- Carries the flight controller of a spraying drone above its power distribution board.
- Datum: centre of the plate's underside.
- Below: four hexagon spacers, 5.5 mm across flats with M3 threads, their tops at x = ±16, y = ±34 mm.
- Above: the controller, 40 mm (x) by 54 mm (y), 55 g, centred, on a soft foam pad of 38 x 52 mm.
- The board 25 mm below carries 44 V on bare terminals.
- Load: landings at 2 g, and rotor vibration, which the foam takes.
- Room: 60 x 95 mm; plugs and leads pass on all sides.
- Dry bay, up to 45 °C outside. 2,000 a year.

The load is about 1 N, so strength hardly matters. What matters is a flat seat that can't short the live board beneath it. A metal sheet would need insulating, while phenolic laminate insulates by itself. It comes flat, and a router cuts outline and holes in one set-up with no tool to pay for.

I make it 2 mm thick and 46 x 80 mm. The width leaves 3 mm beside the controller on each side. The length follows from the screws: they stand at y = ±34, and a button head of 5.7 mm reaches in to 31, which clears the controller's end at 27 by 4 mm. Beyond the hole centres 6 mm of laminate remain, enough to keep the edge from splitting. The holes are 3.4 mm, so four spacers that lean a little still line up. The corners have a 6 mm radius, so that they don't chafe the leads.

CAD program (FreeCAD, mm):

```python
"""Controller plate."""

import FreeCAD as App
import Part
from FreeCAD import Vector

BOTH = (1, -1)
CLEAR = {3: 3.4, 4: 4.5, 5: 5.5, 6: 6.6}  # ISO 273 medium
PDB_POSTS = [(sx * 16, sy * 34) for sx in BOTH for sy in BOTH]
LAMINATE_T = 2


def make_controller_plate():
    plate = Part.makeBox(46, 80, LAMINATE_T, Vector(-23, -40, 0))
    corners = [
        e for e in plate.Edges
        if abs(e.Vertexes[0].Z - e.Vertexes[-1].Z) > LAMINATE_T / 2
    ]
    plate = plate.makeFillet(6, corners)
    holes = [
        Part.makeCylinder(CLEAR[3] / 2, LAMINATE_T + 2, Vector(x, y, -1))
        for x, y in PDB_POSTS
    ]
    return plate.cut(holes)


result = make_controller_plate()
Part.show(result)
```
